A rechargeable cell lies across the middle of a toy robot, above its circuit board. This part carries it. Datum: floor and body centre; left is +x.
- Cell: 14.5 across, 52.5 long, along x at y −2, axis at z 33.75. Three 1.1 mm wires leave its left end, just below the axis.
- Circuit board: top at z 18.6, 1.6 thick. Leave 5 mm free above it for its parts.
- Posts of the base support the board at (±15, −2), bored for 2.2 × 8 screws, and at (±26.3, −9.8) and (±26.3, 5.8). Load the board only there.
- A screwed cover closes on top at the cell's axis; it has to be located as well as held. A foam pad under its ceiling, 2 thick and squeezed to 1.4, presses the cell down.
- Behind the cell, motor screws at (±24, 10) have heads 4.2 across that reach up to z 26.0.
- The cell must not rattle or chafe in a 0.7 m fall.
- Yearly need: 20,000.

The cell needs a smooth bed held clear of the board, and the board may be loaded at six places only. An ABS moulding combines tray and legs.

The tray is 56.6 × 18.6 outside with walls of 1.5, which leaves 0.55 at the cell's sides and ends. Its underside is at z 25, so 6.4 stays free for the board's parts. Two ribs near the ends are hollowed to the cell's radius and stop it from shifting sideways; the cover's pad keeps it down on the tray's floor.

Two wells reach down to the board, and the screws clamp their 1.5 floors and the board to the base's posts together. Four thin legs stand over the other posts, so a fall does not bend the board.

The cover's two screw bosses stand outside the tray, at opposite corners, where they need no room from the cell. They end at z 26.5, so the right one clears the head of the motor screw under it by 0.5. Their tips rise 1 mm above the rim and locate the cover. A notch 5 wide and 2.5 deep in the left end lets the three wires out side by side.

CAD program (CadQuery, mm):

```python
"""Cell holder."""

import math
import cadquery as cq

DRAFT, FINE_DRAFT = 1, 0.5  # walls; bosses and ribs
RIB = 1.2
FINE_LEAN = math.tan(math.radians(FINE_DRAFT))
LEAD_IN = 0.3
SCREW = (2.2, 8, 1.8, 2.4, 4.5)
PCB = 1.6
BOARD_Z = 17
BOARD_TOP = BOARD_Z + PCB
CELL_D = 14.5
CELL_LONG = 52.5
CELL_PLAY = 0.55
HOLDER_Y, HOLDER_Z, HOLDER_WALL, HOLDER_SCREW_X, HOLDER_WELL_D, HOLDER_SADDLE_X = -2, 25, 1.5, 15, 4.8, 23
HOLDER_SIZE = [size + 2 * (CELL_PLAY + HOLDER_WALL) for size in (CELL_LONG, CELL_D)]
HOLDER_CORNER, HOLDER_BLEND = 2.5, 1.5 * HOLDER_WALL  # outer radii of the upright corners and of the floor; inside they are one wall less
HOLDER_LEG_X, HOLDER_LEG_Y, HOLDER_LEG_D, LEAD_NOTCH = 26.3, 7.8, 2.2, (5, 2.5)
CELL_Z = HOLDER_Z + HOLDER_WALL + CELL_D / 2  # holder and cover meet here
COVER_SCREW_X = 21
COVER_SCREW_Y = 11.8
COVER_PILOT = 1
SIDES = (-1, 1)  # the robot's right, its left
HOLDER_SCREWS = [(s * HOLDER_SCREW_X, HOLDER_Y) for s in SIDES]
HOLDER_LEGS = [(i * HOLDER_LEG_X, HOLDER_Y + j * HOLDER_LEG_Y) for i in SIDES for j in SIDES]
COVER_SCREWS = [(s * COVER_SCREW_X, HOLDER_Y - s * COVER_SCREW_Y) for s in SIDES]


def level(x, y, z, way=1):
    """A level workplane that looks up (1) or down (-1)."""
    return cq.Workplane(cq.Plane((x, y, z), (1, 0, 0), (0, 0, 1 if way > 0 else -1)))


def posts(places, d, root, tip):
    """Drafted round posts, d across at the tip."""
    high = abs(tip - root)
    post = cq.Solid.makeCone(d / 2 + high * FINE_LEAN, d / 2, high, cq.Vector(0, 0, 0), cq.Vector(0, 0, tip - root))
    return level(0, 0, root).pushPoints(places).eachpoint(lambda place: post.moved(place), True)


def bores(places, d, mouth, end):
    """Upright holes with a lead-in, d across at the mouth; those deeper than 3 are drafted."""
    deep = abs(end - mouth)
    start, way = cq.Vector(0, 0, 0), cq.Vector(0, 0, end - mouth)
    if deep > 3:
        hole = cq.Solid.makeCone(d / 2, d / 2 - deep * FINE_LEAN, deep, start, way)
    else:
        hole = cq.Solid.makeCylinder(d / 2, deep, start, way)
    bore = hole.fuse(cq.Solid.makeCone(d / 2 + LEAD_IN, d / 2 - 0.1, LEAD_IN + 0.1, start, way))
    return level(0, 0, mouth).pushPoints(places).eachpoint(lambda place: bore.moved(place), True)


def block(x, y, wide, deep, root, tip, draft=FINE_DRAFT):
    """A drafted rib or notch, wide by deep at its tip."""
    more = 2 * abs(tip - root) * math.tan(math.radians(draft))
    return level(x, y, root, tip - root).rect(wide + more, deep + more).extrude(abs(tip - root), taper=draft)


def cell_box(end, inset=0):
    """The lower half of the box round the cell, drafted from the cell's axis down to end, where its edge is blended."""
    outline = (
        cq.Sketch()
        .rect(*[size - 2 * inset for size in HOLDER_SIZE])
        .vertices()
        .fillet(HOLDER_CORNER - inset)
    )
    return (
        level(0, HOLDER_Y, CELL_Z, -1)
        .placeSketch(outline)
        .extrude(CELL_Z - end, taper=DRAFT)
        .faces("<Z")
        .edges()
        .fillet(HOLDER_BLEND - inset)
    )


def holder_room():
    """The inside of the cell holder, with the wells of its screws and the notch for the cell's lead."""
    return (
        cell_box(HOLDER_Z + HOLDER_WALL, HOLDER_WALL)
        .union(posts(HOLDER_SCREWS, HOLDER_WELL_D, CELL_Z, BOARD_TOP + HOLDER_WALL))
        .union(block(HOLDER_SIZE[0] / 2, HOLDER_Y, 4 * HOLDER_WALL, LEAD_NOTCH[0], CELL_Z, CELL_Z - LEAD_NOTCH[1], 3 * DRAFT))
    )


def make_cell_holder():
    """Stands on the main board on two wells and four legs, each over a post of the base."""
    floor = HOLDER_Z + HOLDER_WALL
    right, left = [
        block(s * HOLDER_SADDLE_X, HOLDER_Y, RIB, HOLDER_SIZE[1] - HOLDER_WALL, floor, CELL_Z - CELL_D / 4) for s in SIDES
    ]
    cell = (
        cq.Workplane("YZ", origin=(0, HOLDER_Y, CELL_Z))
        .circle(CELL_D / 2 + 0.02)
        .extrude(CELL_LONG / 2, both=True)
    )
    saddles = right.union(left).cut(cell)
    # Bosses for the cover's screws; their tips locate the cover
    bosses = (
        level(0, 0, CELL_Z, -1)
        .pushPoints([(x, -(y + HOLDER_Y) / 2) for x, y in COVER_SCREWS])
        .slot2D(COVER_SCREW_Y + SCREW[4] + 0.2, SCREW[4] + 0.2, 90)
        .extrude(CELL_Z - floor, taper=FINE_DRAFT)
    )
    return (
        cell_box(HOLDER_Z)
        .union(posts(HOLDER_SCREWS, HOLDER_WELL_D + 2 * RIB, HOLDER_Z, BOARD_TOP))
        .union(posts(HOLDER_LEGS, HOLDER_LEG_D, HOLDER_Z + HOLDER_BLEND, BOARD_TOP))
        .union(bosses)
        .union(posts(COVER_SCREWS, SCREW[4], CELL_Z, CELL_Z + COVER_PILOT))
        .cut(holder_room())
        .union(saddles)
        .cut(bores(COVER_SCREWS, SCREW[2], CELL_Z + COVER_PILOT, floor))
        .cut(bores(HOLDER_SCREWS, SCREW[3], BOARD_TOP + HOLDER_WALL, BOARD_TOP))
    )


result = make_cell_holder()
```
